This is the right-hand landing leg of a 102 kg spraying drone: one piece that joins a front and a rear socket and stands on the ground between them.

Datum: middle of the loop, on its centre line where it touches the ground. The loop's plane leans 3.5 degrees inward.

- Sockets have round bores of 28.15 mm. In the loop's plane the upper ends lie 235 mm forward and 529 up, and 311 mm back and 398 up. Both bores slope 60 degrees to the ground, leaning toward the middle as they rise.
- Two M6 bolts cross each end horizontally, 18 and 62 mm from its tip.
- Support reaches at least 350 mm fore and aft.
- It must not rock on a ridge 100 mm high between its ends.
- Load: up to 900 N upward at each end of the footprint.
- Mud, stubble, chemicals. 200 a year.

A single bent tube does it without welds. The sockets set 28 mm outside; I take a 1.5 mm wall in 6061.

The tube touches the ground only on two flat feet, each 67 mm long and ending 402 mm from the middle. Between them it rises 123 mm, which clears the ridge.

All six bends have one radius, 80 mm, so one former makes them. That is under three diameters, tight for fully hardened tube, so it is bent in the softer T4 state and aged to T6 afterwards. The bolt holes are drilled last, in a jig, so that they agree with the sockets whatever the bends have sprung. Anodising finishes it.

The worst place is the bend above a foot, 114 mm beyond the foot's middle: 900 x 114 / 785 = 131 MPa, about half of yield. If one foot took the whole landing the tube would bend; it is then replaced.

The part in FreeCAD (millimetres):

```python
"""Right loop, drawn upright: X forward, Z up in the loop's plane, which leans only once it is mounted. The origin is on the feet's centre line, 14 above the ground."""

import math
import FreeCAD as App
import Part
from FreeCAD import Vector


def sin(degrees):
    return math.sin(math.radians(degrees))


def cos(degrees):
    return math.cos(math.radians(degrees))


def tan(degrees):
    return math.tan(math.radians(degrees))


CLEAR = {2: 2.4, 3: 3.4, 4: 4.5, 5: 5.5, 6: 6.6, 8: 9}
WEB_Y = 236  # from the aircraft's middle to the sockets' outer faces
LEG_D, LEG_WALL, LEG_BEND, LEG_ANGLE, LEG_SPLAY, TRACK = 28, 1.5, 80, 60, 3.5, 238
LOOP_X, LOOP_CORNER, FOOT_LONG, HUMP_RISE, HUMP_ANGLE = 80, 402, 67, 123, 45
LEG_TOP = {"front": 543, "rear": 412}
LEG_BOLTS = (18, 62)


def loop_place(side):
    """A landing loop's plane: it leans in from the feet."""
    return App.Placement(Vector(LOOP_X, side * TRACK, LEG_D / 2), App.Rotation(Vector(1, 0, 0), side * LEG_SPLAY))


def leg_end(end):
    """The top of a leg in the loop's plane, and the way up it."""
    way = 1 if end == "front" else -1
    knee = Vector(LOOP_CORNER + LEG_BEND * sin(LEG_ANGLE), 0, LEG_BEND * (1 + cos(LEG_ANGLE)))
    up = Vector(-cos(LEG_ANGLE), 0, sin(LEG_ANGLE))
    top = knee + up * ((LEG_TOP[end] - LEG_D / 2 - knee.z) / up.z)
    return Vector(way * top.x, 0, top.z), Vector(way * up.x, 0, up.z)


def leg_socket(end, side):
    """The middle of a socket's outer face at the leg's top, and the way down that face."""
    top, up = leg_end(end)
    place = loop_place(side)
    top, down = place.multVec(top), place.Rotation.multVec(up) * -1
    flat = Vector(down.x, 0, down.z).normalize()
    return Vector(top.x, side * WEB_Y, top.z), flat


def loop_path():
    """The corners of a loop's middle line, from the front top to the rear top."""
    toe = LOOP_CORNER + LEG_BEND * tan(90 - LEG_ANGLE / 2)
    heel = LOOP_CORNER - FOOT_LONG - LEG_BEND * tan(HUMP_ANGLE / 2)
    front = [Vector(toe, 0, 0), Vector(heel, 0, 0), Vector(heel - HUMP_RISE / tan(HUMP_ANGLE), 0, HUMP_RISE)]
    return [leg_end("front")[0], *front, *(Vector(-p.x, 0, p.z) for p in front[::-1]), leg_end("rear")[0]]


def loop_bolts(side):
    """The cross bolts' starts and outward ways in a loop's own frame."""
    back = loop_place(side).inverse()
    outward = back.Rotation.multVec(Vector(0, side, 0))
    bolts = []
    for end in LEG_TOP:
        start, down = leg_socket(end, side)
        for z in LEG_BOLTS:
            bolts.append((back.multVec(start + down * z), outward))
    return bolts


def rounded_wire(points, radius):
    """An open wire through the points, with its inner corners rounded."""
    edges = []
    last = points[0]
    for before, corner, after in zip(points, points[1:], points[2:]):
        a = (corner - before).normalize()
        b = (after - corner).normalize()
        half = math.degrees(a.getAngle(b)) / 2
        start = corner - a * (radius * tan(half))
        end = corner + b * (radius * tan(half))
        middle = corner + (b - a).normalize() * (radius / cos(half) - radius)
        edges.append(Part.LineSegment(last, start).toShape())
        edges.append(Part.Arc(start, middle, end).toShape())
        last = end
    edges.append(Part.LineSegment(last, points[-1]).toShape())
    return Part.Wire(edges)


def rod(spine, radius, start, way):
    """A solid round bar along the spine."""
    profile = Part.Wire([Part.makeCircle(radius, start, way)])
    return spine.makePipeShell([profile], True, False)


side = -1

path = loop_path()
spine = rounded_wire(path, LEG_BEND)
way = path[1] - path[0]
loop = rod(spine, LEG_D / 2, path[0], way).cut(rod(spine, LEG_D / 2 - LEG_WALL, path[0], way))
for start, outward in loop_bolts(side):
    loop = loop.cut(Part.makeCylinder(CLEAR[6] / 2, 60, start, outward * -1))

result = loop
Part.show(result)
```
